- Turned by hand, this screw drives a ball joint separator: it pushes the tail of a rocking arm away from the jaw below.
- Datum: the point on the jaw where it bears; distances run up along the screw.
- Arm: tapped M14 x 1.5 right through, 14 mm deep. Its underside moves between 26 and 51 mm. At 51 mm at least 10 mm of thread must still be engaged.
- Jaw: a hardened, greased seat, hollowed to R50 lengthwise, 13 mm wide between walls that rise 5 to 7 mm. As the arm rocks, the seat stays within 6° of square to the screw, and the screw slides along it. The screw leans up to 13° over the walls.
- Spanner: 19 mm, open, from the side, between arm and jaw; 25 N m at most.
- Thrust: 17 kN.
- Dirt and salt, with regular grease.
- Yearly number: 20,000.

The stack under the arm has 26 mm at its shortest: a 12 mm tip, an 11.5 mm hexagon and 2.5 mm of plain run-out fill it exactly. The 12 mm keeps the hexagon above the seat's walls when the screw leans. The whole screw is 64 mm long, so with the arm at 51 mm about 10 mm of full thread is still engaged.

The tip is 8 mm thick, which leaves 2.5 mm to each wall, and a central thrust stresses it to 17,000 / 50.3 = 338 MPa. A flat end would bear on its edge as the arm rocks, so it is crowned to R25. At 6° out of square the contact moves 25 x sin 6° = 2.6 mm and stays on the tip. An R40 crown would press less hard, but its contact would run off the edge.

With the contact 2.6 mm off the axis, the thrust also bends the tip, whose section modulus is 50.3 mm³: 17,000 x 2.6 / 50.3 = 879 MPa more, or up to 1,217 MPa in all. Tempered to 45 to 48 HRC, 42CrMo4 yields at about 1,300 MPa, so the tip holds, but with little to spare. A softer screw, such as one of class 10.9 with 940 MPa, would yield there.

The hexagon is one piece with the screw, as a separate one could work loose. All of it is cold headed from 42CrMo4 wire: the tip is extruded, and a collar is upset and trimmed to the hexagon. Then the thread is rolled, and the screw is hardened, tempered to 45 to 48 HRC, blackened and oiled.

The part in FreeCAD (millimetres):

```python
"""Pressure screw."""

from math import cos, radians, sin, sqrt, tan
import FreeCAD as App
import Part
from FreeCAD import Vector

THREAD = 14
BLANK, RUN_OUT = 12.95, 2.5  # the shank before it is rolled, at the pitch diameter of 6g, and what stays plain at a shoulder
SCREW_LENGTH, END_FLAT, END_CHAMFER = 64, 11, 2.4
HEX, HEX_HEIGHT = 19, 11.5  # takes a 19 mm open spanner, DIN 475
HEX_LOWER_FACE, HEX_UPPER_FACE, HEX_CHAMFER = 18.5, 20.5, 30
TIP, TIP_LENGTH, ROOT_R = 8, 12, 0.8
DOME_R, DOME_EDGE_R = 25, 0.4  # a shallow crown, which runs greased in the seat's hollow
HEX_TOP = TIP_LENGTH + HEX_HEIGHT

corner, slope = HEX / sqrt(3), tan(radians(HEX_CHAMFER))


def dome_height(x):
    return DOME_R - sqrt(DOME_R**2 - x**2)


def ring(shape, radius, z):
    """Picks the circular edge of this radius about the axis at height z."""
    start = Vector(radius, 0, z)
    return [e for e in shape.Edges if len(e.Vertexes) == 1 and e.Vertexes[0].Point.isEqual(start, 1e-3)]


dome = Part.Arc(
    Vector(0, 0, 0),
    Vector(TIP / 4, 0, dome_height(TIP / 4)),
    Vector(TIP / 2, 0, dome_height(TIP / 2)),
).toShape()
outline = Part.makePolygon([
    Vector(TIP / 2, 0, dome_height(TIP / 2)),
    Vector(TIP / 2, 0, TIP_LENGTH),
    Vector(HEX_LOWER_FACE / 2, 0, TIP_LENGTH),
    Vector(corner + 1, 0, TIP_LENGTH + (corner + 1 - HEX_LOWER_FACE / 2) * slope),
    Vector(corner + 1, 0, HEX_TOP - (corner + 1 - HEX_UPPER_FACE / 2) * slope),
    Vector(HEX_UPPER_FACE / 2, 0, HEX_TOP),
    Vector(BLANK / 2, 0, HEX_TOP),
    Vector(BLANK / 2, 0, HEX_TOP + RUN_OUT),
    Vector(THREAD / 2, 0, HEX_TOP + RUN_OUT),
    Vector(THREAD / 2, 0, SCREW_LENGTH - END_CHAMFER),
    Vector(END_FLAT / 2, 0, SCREW_LENGTH),
    Vector(0, 0, SCREW_LENGTH),
    Vector(0, 0, 0),
])
profile = Part.Face(Part.Wire([dome] + outline.Edges))
screw = profile.revolve(Vector(0, 0, 0), Vector(0, 0, 1), 360)

screw = screw.makeFillet(DOME_EDGE_R, ring(screw, TIP / 2, dome_height(TIP / 2)))
screw = screw.makeFillet(ROOT_R, ring(screw, TIP / 2, TIP_LENGTH) + ring(screw, BLANK / 2, HEX_TOP))

corners = [Vector(corner * cos(radians(60 * i)), corner * sin(radians(60 * i)), 0) for i in range(6)]
hexagon = Part.Face(Part.makePolygon(corners + corners[:1])).extrude(Vector(0, 0, SCREW_LENGTH))

result = screw.common(hexagon)
Part.show(result)
```
